Design the lower half of a watertight battery box, four a year, for 147 kPa outside. The datum is the joint face, at the cover's centre, with x along the box.

- Cover: flange 176 × 80 mm with 20 mm corners, flat outside a 148 × 54 mm opening. It has 3.4 mm holes at x = ±21 and ±63, y = ±35.
- Pack in its liner: 121 × 51 mm with 6.5 mm corners, centred at x = −11.5, its underside at z = −30.
- Deck: 5 mm thick, top face at z = −6. Its opening is 127 × 57 mm with 9.5 mm corners, round the pack's centre. Countersunk M4 holes come up at (±82.5, ±15).
- A foam float touches the underside at z = −32.
- A frame arch, 8 mm thick and centred at x = 73, comes within 36.5 mm of the centre line on one long side. The side differs between left and right boxes, and one part must serve both.

Flange, seal face and pack tub must be one leak-free piece, so I mill it from solid 6061-T6: first the tub's outside, then everything on the joint side in one set-up.

The pocket is 121.6 × 51.6 mm and 30 mm deep, 0.3 mm clear of the liner all round. Walls and floor are 2 mm. The floor, clamped at its edges, sees 0.5 × 0.147 × (51.6/2)² = 49 MPa. Outside, the tub clears the deck's opening by 0.7 mm.

The flange is 6 mm thick and has the cover's outline. A groove 2.6 mm wide and 1.55 mm deep squeezes a 2 mm O-ring by 22%. It runs just outside the cover's opening and inside all the screws, so the tapped holes can go right through without a leak path.

A round scallop 5.5 mm deep clears the arch by at least 1 mm. It is cut in both long edges, so the same base fits left and right.

CAD program (CadQuery, mm):

```python
"""Box base."""

import cadquery as cq

GROOVE_W = 2.6
GROOVE_DEPTH = 1.55
HULL_X0 = -128
HULL_L = 268
LIP_L = 11.5
HULL_X1 = HULL_X0 + HULL_L
SADDLE_T = 8
SADDLE_PLAY = 0.5
SADDLE_X = (HULL_X0 + LIP_L + SADDLE_PLAY + SADDLE_T / 2, HULL_X1 - LIP_L - SADDLE_PLAY - SADDLE_T / 2)
BOX_X = 51
BOX_R = 9
BOX_FLANGE_L = 176
BOX_FLANGE_W = 80
BOX_FLANGE_R = 20
BOX_BASE_T = 6
BOX_WALL, BOX_SEAL_L, BOX_SEAL_W = 2, 154, 60
BOX_SCREWS = [(x, y) for x in (-63, -21, 21, 63) for y in (-35, 35)]
BOX_FIXINGS = [(x, y) for x in (-82.5, 82.5) for y in (-15, 15)]
SCALLOP_R, SCALLOP_DEPTH = 10, 5.5  # clears the aft saddle's arch; cut in both edges, so that a base fits either side
PACK_X = -11.5
PACK_L = 118
PACK_W = 48
PACK_R = 5
PACK_SEAT = 30
LINER_GAP = 0.3
LINER_WALL = 1.2
LINER_PLAY = 0.3
SIDES = (1, -1)


def round_pack(offset):
    """Length, width and corner radius of an outline round the battery."""
    return PACK_L + 2 * offset, PACK_W + 2 * offset, PACK_R + offset


def rounded_block(length, width, radius, depth):
    """Block with rounded corners, from z = 0 down."""
    return cq.Workplane("XY").rect(length, width).extrude(-depth).edges("|Z").fillet(radius)


POCKET_OFFSET = LINER_GAP + LINER_WALL + LINER_PLAY
TUB_OFFSET = POCKET_OFFSET + BOX_WALL

flange = (
    rounded_block(BOX_FLANGE_L, BOX_FLANGE_W, BOX_FLANGE_R, BOX_BASE_T)
    .pushPoints(BOX_SCREWS)
    .hole(3)
    .pushPoints(BOX_FIXINGS)
    .hole(4)
)
scallops = (
    cq.Workplane("XY")
    .pushPoints([(SADDLE_X[1] - BOX_X, s * (BOX_FLANGE_W / 2 + SCALLOP_R - SCALLOP_DEPTH)) for s in SIDES])
    .circle(SCALLOP_R)
    .extrude(-BOX_BASE_T)
)
tub = rounded_block(*round_pack(TUB_OFFSET), PACK_SEAT + BOX_WALL).translate((PACK_X, 0, 0))
groove = rounded_block(
    BOX_SEAL_L + GROOVE_W, BOX_SEAL_W + GROOVE_W, BOX_R + GROOVE_W / 2, GROOVE_DEPTH
).cut(rounded_block(BOX_SEAL_L - GROOVE_W, BOX_SEAL_W - GROOVE_W, BOX_R - GROOVE_W / 2, GROOVE_DEPTH))
pocket = rounded_block(*round_pack(POCKET_OFFSET), PACK_SEAT).translate((PACK_X, 0, 0))

result = flange.cut(scallops).union(tub).cut(groove).cut(pocket)
```
